- Holds an emergency stop button out in front of a robot's frame, where a passenger can strike it.
- Datum: under the button's centre; x rearward, y right.
- Button box: 60 × 60 mm, standing on top, with M4 threads in a 44 mm square underneath.
- Frame: the underside of a slotted profile, 45 mm wide, level with the box's foot. It runs from x = 162 to 275, centred on y = 9.5, and its 10 mm slot takes M6 nuts anywhere along it.
- A hard slap is 150 N straight down. The button must still stand true afterwards.
- Inside a van. 5 a year.

The box's foot and the profile's underside are level, so one flat plate under both will do. It is laser-cut from 6.35 mm 6061: a 60 mm square under the box, and a neck 28 mm wide, set 9.5 mm to the right to follow the slot.

The M6 screws stand at x = 182 and 242. A slap bends the neck over the first: 150 N × 182 mm = 27.3 Nm. Less its 6.6 mm hole, the section there sees 190 MPa. The alloy yields at about 276 MPa, so the plate springs back, though the button dips about 7 mm. A thicker neck would be stiffer; this one accepts the dip for a plain flat part. The 60 mm screw spacing resists turning, and small corner radii keep it kind to knees.

The model, in build123d:

```python
"""Stop plate."""

from functools import cache
from build123d import *

PLATE_6 = 6.35
CLEAR = {3: 3.4, 4: 4.5, 5: 5.5, 6: 6.6, 8: 9, 10: 11, 12: 13}
PROFILE = 45
RAIL_FROM = -280
ARM_Y = (RAIL_FROM + PROFILE / 2, 217.5)
STOP_AT, STOP_BOX, STOP_SCREWS, STOP_NECK, UNDER_SCREW_X = (-372, 208), (60, 40), 44, 28, (-190, -130)
CUT = Mode.SUBTRACT
UP = (0, 0, 1)


def facing(point, way=UP, x=None):
    """A place whose z points along way."""
    return Location(Plane(point, x_dir=x, z_dir=way))


def grid(across, along, z=0):
    return [(i * across / 2, j * along / 2, z) for i in (-1, 1) for j in (-1, 1)]


def rod(d, z0, z1, mode=Mode.ADD):
    with Locations((0, 0, (z0 + z1) / 2)):
        Cylinder(d / 2, abs(z1 - z0), mode=mode)


def holes(places, d, deep, way=UP):
    with Locations(*(facing(p, way) for p in places)):
        rod(d, 0, -deep, CUT)


@cache
def make_stop_plate():
    """Its origin lies under the button."""
    with BuildPart() as plate:
        with BuildSketch() as outline:
            Rectangle(STOP_BOX[0], STOP_BOX[0])
            with Locations((0, ARM_Y[1] - STOP_AT[1])):
                Rectangle(UNDER_SCREW_X[1] + 12 - STOP_AT[0], STOP_NECK, align=(Align.MIN, Align.CENTER))
            fillet(outline.vertices(), 2.5)
        extrude(amount=-PLATE_6)
        holes(grid(STOP_SCREWS, STOP_SCREWS), CLEAR[4], PLATE_6)
        holes([(x - STOP_AT[0], ARM_Y[1] - STOP_AT[1], 0) for x in UNDER_SCREW_X], CLEAR[6], PLATE_6)
    return plate.part


result = make_stop_plate()
```
